On each side of a toy robot, a screw holds the leg to the hip. A cover must hide that screw from children, yet let a repairer reach it without breaking anything.

Datum: the screw's axis, on the thigh's outer face.
- The seat is flat, 18 wide and 27 high with 4 mm corners, from 7 above the axis to 20 below.
- The access bore is 10.4 mm across at the face and 10.6 at its inner end, 7.6 deep. Behind that the thigh is open for at least 3 mm.
- A 3.8 mm hole lies 15 below the axis.
- The cover follows the seat's outline and must not turn.
- It stays on through play and falls, and can be prised off and refitted.

Quantity: 200,000 a year.

A screw or cement would defeat quick access, so the cover snaps in. Two hooks, each 4 mm wide, 1.05 thick at the root and 0.95 at the end, go through the bore and catch behind its inner end. Their barbs stand out 0.65 mm, so each hook bends 0.54 mm on the way in. Each hook is a slice of a ring, so at its root the outer face lies 0.68 mm from the neutral axis and the inner edges 0.90. The outer face is stretched by 3 × 0.68 × 0.54/8² = 1.7%, and the inner edges are squeezed by 3 × 0.90 × 0.54/8² = 2.3%. ABS yields at about 2.5%, so the hooks stand a repairer's few openings, but not daily use.

In a sharp corner between hook and plate, the strain would peak well above 1.7% and a crack could start, so the outer side of each root has a 0.3 mm radius. That is 0.29 of the hook's thickness, for which handbooks give a peak of about 1.4 times: 1.4 × 1.7 = 2.4%, just short of yield. The radius reaches 0.3 mm beyond the hook, where the bore leaves only 0.1, so the thigh's designer is asked for a 0.4 mm chamfer at the bore's mouth.

The barb's holding face slopes by about 30°. A square one would lock for good; this one lets go when prised, at an estimated 35 N, still to be tested. The plate lies flat on a seat of its own outline, where a tool would find no hold, so the underside has a notch at the middle of the upper edge, 6 mm wide, 0.6 high and 1.2 deep, for a small screwdriver.

Two hooks in a round bore would let the plate turn, so a 3.6 mm peg enters the lower hole. The plate is 1.8 mm thick with a chamfered edge and matches the seat's outline. It is injection moulded with a parting under the plate, flat but for a step up into the notch, and two slides free the barbs.

CAD program (build123d, mm):

```python
"""Hip cover."""

import math
from build123d import *

WALL = 1.8
DRAFT = 1
BOSS_DRAFT = 0.75
SHUT_DRAFT = 3  # for edges beside which the mould's halves shut on each other
UNDER = 2  # a prism begins this far below z = 0 unless it is given a base
PEG = 3.6
HIP = (4, 164)
SIDE_PLATE = (-5, 13, 144, 171)
HOOK_R = 5.1
HOOK_L = 7.6
HOOK_W = 4
HOOK_T = 0.95
BARB = 0.65
HOOK_ROOT = 0.3  # radius outside the hooks' root; it needs a 0.4 chamfer at the mouth of the thigh's bore
NOTCH = (6, 0.6, 1.2)  # width, height and depth, for a small screwdriver


def oblong(x0, x1, y0, y1, r=0):
    return [(x0, y0, r), (x1, y0, r), (x1, y1, r), (x0, y1, r)]


def around(at, wide, high, r=0):
    return oblong(at[0] - wide / 2, at[0] + wide / 2, at[1] - high / 2, at[1] + high / 2, r)


def outline(corners, inset=0, z=0, on_axis=False):
    """The closed wire through the corners, moved inward by inset. on_axis: a side along x = 0 stays there."""
    points, count = [Vector(c[0], c[1], z) for c in corners], len(corners)
    turn = math.copysign(1, sum(points[k - 1].cross(points[k]).Z for k in range(count)))
    ways = [(points[(k + 1) % count] - points[k]).normalized() for k in range(count)]
    moves = [0 if on_axis and corners[k][0] == corners[(k + 1) % count][0] == 0 else inset * turn for k in range(count)]
    ends = []
    for k, corner in enumerate(corners):
        a, b = ways[k - 1], ways[k]
        sine = a.cross(b).Z
        point = points[k] + (b * moves[k - 1] - a * moves[k]) / sine
        if len(corner) > 2 and corner[2]:
            r, half = max(corner[2] - inset * math.copysign(1, sine * turn), 0.3), math.radians(a.get_angle(b)) / 2
            ends.append((point - a * r * math.tan(half), point + (b - a).normalized() * r * (1 / math.cos(half) - 1), point + b * r * math.tan(half)))
        else:
            ends.append((point,))
    edges = []
    for k, end in enumerate(ends):
        if len(end) > 1:
            edges.append(Edge.make_three_point_arc(*end))
        edges.append(Edge.make_line(end[-1], ends[(k + 1) % count][0]))
    return Wire(edges)


def pad(corners, *levels):
    """A ruled loft through one outline at several (height, inset)."""
    return Solid.make_loft([outline(corners, inset, z) for z, inset in levels], ruled=True)


def prism(corners, top, inset=0, edge=0, base=-UNDER, draft=DRAFT, size_at=0):
    """A drafted extrusion with its top edge chamfered. The outline has its size at the height size_at."""
    lean = lambda z: inset + (z - size_at) * math.tan(math.radians(draft))
    top, edge = top - inset, max(edge - 0.6 * inset, 0.3) * bool(edge)
    return pad(corners, (base, lean(base)), *[(top - edge, lean(top - edge))] * bool(edge), (top, lean(top) + edge))


def peg(at, d, start, end, draft=BOSS_DRAFT):
    """A round pin along z that is d across at start, and narrows toward end."""
    far = d - 2 * abs(end - start) * math.tan(math.radians(draft))
    plane = Plane((at[0], at[1], start), x_dir=(1, 0, 0), z_dir=(0, 0, end - start))
    return Solid.make_cone(d / 2, far / 2, abs(end - start), plane) if draft else Solid.make_cylinder(d / 2, abs(end - start), plane)


def turned(corners, at=(0, 0, 0), way=(0, 0, 1), inset=0):
    """An outline of (radius, length) revolved about the line through at along way."""
    way = Vector(way).normalized()
    out = Vector(1, 0, 0) if abs(way.Z) > 0.99 else (way * way.Z - Vector(0, 0, 1)).normalized()
    profile = Plane(at, x_dir=out, z_dir=out.cross(way)) * Face(outline(corners, inset, on_axis=True))
    return Solid.revolve(profile, 360, Axis(at, way))


def make_hip_cover():
    _, _, low, high = SIDE_PLATE
    with BuildPart() as cover:  # it snaps over the hip's screw, and is prised off at about 35 N; the hip's axis at the origin
        add(prism(oblong(SIDE_PLATE[0] - HIP[0], SIDE_PLATE[1] - HIP[0], low - HIP[1], high - HIP[1], 4), WALL, base=0, edge=0.8))
        hooks = turned([(HOOK_R - HOOK_T - 0.1, 0.5), (HOOK_R + BARB, 0.5), (HOOK_R + BARB, 0), (HOOK_R, 0, HOOK_ROOT), (HOOK_R, -HOOK_L), (HOOK_R + BARB, -HOOK_L - 0.4), (HOOK_R, -HOOK_L - 2), (HOOK_R - HOOK_T, -HOOK_L - 2)])
        add([hooks & prism(around((0, 0), 20, HOOK_W), 1, base=-12, draft=-BOSS_DRAFT), peg((0, low + 5 - HIP[1]), PEG, 0, -2)])
        wide, tall, deep = NOTCH
        add(prism(around((0, high - HIP[1]), wide, 2 * deep), tall, draft=SHUT_DRAFT), mode=Mode.SUBTRACT)  # under the upper edge
    return cover.part


result = make_hip_cover(*())
```
